The underside of a pool robot's battery pack: it closes the pack, carries the cells and fits into a recess in the robot's belly, below which it may stand out by up to 3 mm. The owner removes the pack from below with one screwdriver.

Measure from the middle of the belly recess; heights from the belly's surface.
- Recess: 144 x 98 mm, 3 mm deep, with round bays of 13 mm at six M4 threaded inserts: 31.5 mm to each side and 49 mm ahead; 75 mm to each side; 41 mm to each side and 49 mm behind.
- Cells: six, 21.7 mm thick and 70.9 mm long, lying fore and aft at a pitch of 22.5 mm, axes 14.8 mm up. They must not touch each other.
- Hood: made of whatever plastic you choose for this part, open downward, 140 x 80 mm outside, wall 2.2 mm, rim 3 mm up. The joint is permanent and watertight. A relief valve in the hood's roof lets gas out at 0.3 bar.

Outside pressure reaches 0.3 bar. A cell fault must not set the case alight. 20,000 a year.

Flame-retardant PC-ABS, rated V-0 at 1.5 mm, goes out by itself once a small flame is gone, and welds to a hood of the same plastic. A failing cell blows out burning gas and gives off far more heat than that flame, so the rating doesn't prove that the case won't catch fire: a whole pack with one cell driven to failure must show it before production. Moulding forms flange, cradles and locating rim together.

The 3 mm flange, 143 x 97 mm, fills the recess with 0.5 mm all round, and six ears take the M4 screws through 4.5 mm holes. The middle panel stands 1.5 mm below the belly with bevelled edges. It is hollowed from above, so its wall stays about 3 mm, and 2.6 mm at its thinnest.

That panel carries the water's pressure across about 75 mm inside the hood. As a plain plate it sees 0.57 x 0.03 x 75² / 2.6² = 14 MPa. That is about a quarter of the 55 MPa or so at which PC-ABS yields. The cradles add little, as they run along the panel and not across the 75 mm.

Three cradles, 2 mm thick, are cut to the cells' round shape and rise between them, which keeps the 0.8 mm gaps. Beyond the outermost cells, ends of the same height would thin to 0.13 mm at the tip, which the mould won't fill reliably. So those ends stop 10 mm above the belly's surface, where they are still 0.9 mm thick. A tongue 5 mm high stands just inside the hood's wall and centres it for welding. A flange that is flat under the hood's rim would give an ultrasonic weld no edge to melt, and the joint might leak. So a pointed bead 0.5 mm high runs all the way round under the middle of the rim; the weld melts it and spreads it between rim and flange.

The model, in CadQuery, with the bead as it is before welding:

```python
"""Battery base.
x runs across, y forward, z up. The origin lies 13.5 mm behind the middle of the belly recess and 18 mm below the belly's surface."""

import math
import cadquery as cq

BELLY_Z = 18
WALL = 3
DRAFT = 1
SIDES = (-1, 1)  # left, right
M4 = 4
CLEARANCE = {M4: 4.5}
BATTERY_Y, BATTERY_FLANGE, BATTERY_PANEL = 13.5, (71.5, 48.5), (62.5, 35.5)  # half sizes
BATTERY_SCREWS = [(31.5, 62.5), (75, BATTERY_Y), (41, -35.5)]
HOOD = (70, 40)
HOOD_WALL = 2.2
CELL, CELLS, CELL_PITCH, CELL_Z = (21.7, 70.9), 6, 22.5, 32.8  # 21700 cells at their largest, with the sleeve
CRADLES = (-25, 0, 25)
CRADLE_END_Z = BELLY_Z + 10  # top of the cradles' ends beyond the outermost cells
BEAD_H = 0.5  # the bead that the ultrasonic weld melts


def tan(degrees):
    return math.tan(math.radians(degrees))


def outline(half, r, level, inset=0.0):
    """A rounded rectangle of those half sizes at that level, moved inward by inset."""
    x, y = half
    return (
        cq.Sketch()
        .rect(2 * (x - inset), 2 * (y - inset))
        .vertices()
        .fillet(max(r - inset, 0.3))
        .moved(cq.Location((0, 0, level)))
    )


def prism(half, r, start, end, draft=0.0, inset=0.0):
    """A boss or pocket about the battery's middle, from the level start to end; it narrows toward end by draft."""
    return (
        cq.Workplane("XY")
        .placeSketch(
            outline(half, r, start, inset),
            outline(half, r, end, inset + abs(end - start) * tan(draft)),
        )
        .loft(ruled=True)
        .translate((0, BATTERY_Y, 0))
    )


def pairs(*points):
    """Each point (x, ...) on the left and on the right."""
    return [(s * p[0], *p[1:]) for p in points for s in SIDES]


top = BELLY_Z + WALL
screws = cq.Workplane("XY", origin=(0, 0, BELLY_Z)).pushPoints(pairs(*BATTERY_SCREWS))

# the battery's flange with its six ears
flange = (
    cq.Workplane("XY", origin=(0, BATTERY_Y, BELLY_Z))
    .rect(2 * BATTERY_FLANGE[0], 2 * BATTERY_FLANGE[1])
    .extrude(WALL)
    .edges("|Z")
    .fillet(10)
    .union(screws.circle(6).extrude(WALL))
)
base = (
    prism(BATTERY_PANEL, 3, BELLY_Z, BELLY_Z - 1.5, draft=30)
    .union(flange)
    .cut(prism(BATTERY_PANEL, 3, top, top - 1.5, draft=30, inset=2))
    .cut(prism(BATTERY_PANEL, 3, BELLY_Z - 1.5, BELLY_Z - 1.1, inset=9))
)

# a tongue for the hood, and three cradles that keep the cells apart
tongue = prism(HOOD, 5, top, top + 5, draft=DRAFT, inset=HOOD_WALL + 0.3).cut(
    prism(HOOD, 5, top, top + 5, draft=-DRAFT, inset=HOOD[1] - CELL[1] / 2 - 0.3)
)
cradles = (
    cq.Workplane("XY", origin=(0, BATTERY_Y, top - 2))
    .pushPoints([(0, v) for v in CRADLES])
    .rect(2 * (HOOD[0] - 3), 2)
    .extrude(CELL_Z - 3 - (top - 2), taper=DRAFT)
)
cells = (
    cq.Workplane("XZ", origin=(0, BATTERY_Y, CELL_Z))
    .rarray(CELL_PITCH, 1, CELLS, 1)
    .circle(CELL[0] / 2)
    .extrude(30, both=True)
)
base = (
    base.union(tongue)
    .union(cradles)
    .cut(cells)
    .cut(screws.circle(CLEARANCE[M4] / 2).extrude(WALL))
)

# the cradles' outer ends stop before they grow too thin to mould
ends = (
    cq.Workplane("XY", origin=(0, BATTERY_Y, CRADLE_END_Z))
    .pushPoints(pairs((HOOD[0] - 3, 0)))
    .rect(10, 60)
    .extrude(CELL_Z - CRADLE_END_Z)
)
base = base.cut(ends)

# a pointed bead under the middle of the hood's rim
bead = prism(HOOD, 5, top, top + BEAD_H, draft=45, inset=HOOD_WALL / 2 - BEAD_H - 0.05).cut(
    prism(HOOD, 5, top, top + BEAD_H, draft=-45, inset=HOOD_WALL / 2 + BEAD_H + 0.05)
)

result = base.union(bead)
```
